Small motors vary in length, and one that can slide end to end will buzz. We need a piece behind the motor of a handheld fan that keeps it pushed forward against its stop.

Measured from the floor of the mount, the motor's flat back face is 2.4 mm up. The motor is 20 mm round, with two flats 15 mm apart. A round collar for the motor's tail stands on the floor: 12.8 mm outside diameter, 2.0 mm high. Two screw bosses leave a clear circle 26 mm in diameter round the same axis.

The motor vibrates and gets warm. The piece is dropped in before the motor, with no fixing. 200,000 a year.

A ring of closed-cell EVA foam fills the gap. It is 3.5 mm thick and is squeezed to 2.4 mm, about 30%, so it still pushes when a motor comes out a little short. If a hard knock drives the motor back, the collar stops it after 0.4 mm and the foam is not crushed flat.

The 13 mm bore drops over the 12.8 mm collar, which centres the ring, so it needs no glue. The outside is 22 mm: it covers the whole back of the can and stays 2 mm clear of the screw bosses.

Hole and outline are both plain circles, cut in one stroke of a steel-rule die.

The part in CadQuery (millimetres):

```python
"""Foam washer."""

import cadquery as cq

WASHER_D = 22
WASHER_BORE = 13
WASHER_T = 3.5

result = (
    cq.Workplane("XY")
    .circle(WASHER_D / 2)
    .circle(WASHER_BORE / 2)
    .extrude(WASHER_T)
)
```
